- The turning top of an outrunner motor on a spraying drone; it joins magnets, shaft and propeller.
- Datum: the top of the upper bearing's inner ring (15 mm bore), which it is clamped against.
- Magnet ring: 112.94 mm outside, from 36 mm below the datum to 1 mm above it.
- Stator windings reach 3 mm above the datum, out to a radius of 48 mm, and need cooling air.
- Shaft: 15.03 mm where it is pressed in; its 19 mm head rests 21 mm above the datum.
- Propeller plate: on the same level as that head's seat, four M6 on a 36 mm circle.
- A fixed cover's top edge lies 23 mm below the datum.
- 15 N m and 269 N of lift at most, near 1,910 rpm. Rain and chemicals.
- Yearly need: 80,000.

Magnets and shaft have to run true to each other, so the 113 mm magnet seat, the 15 mm shaft bore and the faces that locate ring and bearing are cut in one chucking. Apart from four threads the rest can stay as cast, which makes a die casting in A380 the natural blank.

The skirt is 4 mm thick at its rim and takes the upper 22 mm of the magnet ring. The bond there carries 15,000 / (56.5 x 7,800) = 0.03 MPa. A 3.5 mm roof clears the windings by 2.5 mm, and eight wedge-shaped vents in it let air through to them.

Lift goes from four bosses straight into the hub beside them and on to the shaft's head, so the thin roof carries mainly torque. The hub grips the shaft over about 20 mm with 0.03 mm of interference. The M6 threads run 15.5 mm through boss and roof, as cast aluminium is soft.

The part in FreeCAD (millimetres):

```python
"""Motor bell. Holds the magnet ring in its skirt, the shaft in its hub and the blade clamps on four bosses.
z runs up from the skirt's lower rim; the datum, where the hub meets the bearing's inner ring, is at z = 21."""

import math
import FreeCAD as App
import Part
from FreeCAD import Vector

O = Vector(0, 0, 0)
Z = Vector(0, 0, 1)
DRAFT = 1.5
CORE = {3: 2.5, 4: 3.3, 5: 4.2, 6: 5, 10: 8.5}  # tap drills
BEARING = (15, 32, 9)  # 6002
YOKE_D = 113
BELL_D = 121
BELL_H = 30
BELL_ROOF = 3.5
BELL_SEAT = 22
BELL_NOSE = 21
BELL_TOP = 42
BELL_VENTS = 8
HUB_PCD = 36


def ring_of(pcd, count=4, start=45):
    return [(pcd / 2 * math.cos(math.radians(start + k * 360 / count)), pcd / 2 * math.sin(math.radians(start + k * 360 / count))) for k in range(count)]


def tan(degrees):
    return math.tan(math.radians(degrees))


def turned(profile, at=O):
    """A body of revolution about z from (radius, z) points."""
    points = [Vector(r, 0, z) for r, z in profile]
    body = Part.Face(Part.makePolygon(points + points[:1])).revolve(O, Z, 360)
    return body.translated(at)


def peg(d, z0, z1, draft=0.0, x=0, y=0):
    """A round boss or pin, d across at z0, that narrows toward z1 by the draft."""
    height = abs(z1 - z0)
    base, way = Vector(x, y, z0), Vector(0, 0, 1 if z1 > z0 else -1)
    if draft:
        return Part.makeCone(d / 2, d / 2 - height * tan(draft), height, base, way)
    return Part.makeCylinder(d / 2, height, base, way)


def pegs(points, d, z0, z1, draft=0.0):
    return [peg(d, z0, z1, draft, x, y) for x, y in points]


def outline(points, r, z, inset=0.0):
    """A wire at z through counterclockwise points, with corners rounded by r, then moved inward by inset."""
    corners = [Vector(x, y, z) for x, y in points]
    arcs = []
    for k, p in enumerate(corners):
        u = (p - corners[k - 1]).normalize()
        v = (corners[(k + 1) % len(corners)] - p).normalize()
        n1, n2 = Vector(-u.y, u.x, 0), Vector(-v.y, v.x, 0)
        centre = p + (n1 + n2) * (r / (1 + n1.dot(n2)))
        middle = (n1 + n2).normalize()
        arcs.append([centre - n * (r - inset) for n in (n1, middle, n2)])
    edges = []
    for k, arc in enumerate(arcs):
        edges.append(Part.Arc(*arc).toShape())
        edges.append(Part.LineSegment(arc[2], arcs[(k + 1) % len(arcs)][0]).toShape())
    return Part.Wire(edges)


def prism(points, r, z0, z1, draft):
    """The rounded outline at z0, carried to z1 and narrowing by the draft."""
    return Part.makeLoft([outline(points, r, z0), outline(points, r, z1, abs(z1 - z0) * tan(draft))], True, True)


def tapped(x, y, z, size, thread, depth):
    """A hole drilled down from z, with its point and thread."""
    r = CORE[size] / 2
    drilled = turned([(0, z), (r, z), (r, z - depth), (0, z - depth - r / tan(59))], Vector(x, y, 0))
    return [drilled, peg(size, z, z - thread, x=x, y=y)]


STOCK = 0.4
cast = False

r, seat, under, bore = BELL_D / 2, YOKE_D / 2, BELL_H - BELL_ROOF, BEARING[0] / 2
bell = turned([(0, BELL_TOP), (12.5, BELL_TOP), (13, BELL_H), (r - 3, BELL_H), (r - 0.5, BELL_H - 2.5), (r, 0), (seat - 0.3, 0), (seat - 0.7, BELL_SEAT - STOCK),
               (seat - 2, BELL_SEAT - STOCK), (seat - 2.3, under), (11.5, under), (10, under - 1.5), (9.8, BELL_NOSE - STOCK), (0, BELL_NOSE - STOCK)])
bell = bell.multiFuse(pegs(ring_of(HUB_PCD), 13, BELL_H, BELL_TOP, 2)).removeSplitter()
cores = [peg(2 * bore - 0.8, BELL_TOP, BELL_NOSE + 2, DRAFT)] + pegs(ring_of(HUB_PCD), 4.4, BELL_TOP, under + 2, 2)
for core in cores:
    bell = bell.cut(core)

vent = prism([(30, -6), (51, -13), (51, 13), (30, 6)], 4, BELL_H, under, 3)
for k in range(BELL_VENTS):
    bell = bell.cut(vent.rotated(O, Z, 22.5 + k * 360 / BELL_VENTS))

if not cast:
    bell = bell.cut(turned([(0, 0), (seat + 0.5, 0), (seat, 0.5), (seat, BELL_SEAT), (20, BELL_SEAT), (20, BELL_NOSE), (bore, BELL_NOSE), (bore, BELL_TOP), (0, BELL_TOP)]))
    for x, y in ring_of(HUB_PCD):
        for tool in tapped(x, y, BELL_TOP, 6, 18, 22):
            bell = bell.cut(tool)

result = bell.removeSplitter()
Part.show(result)
```
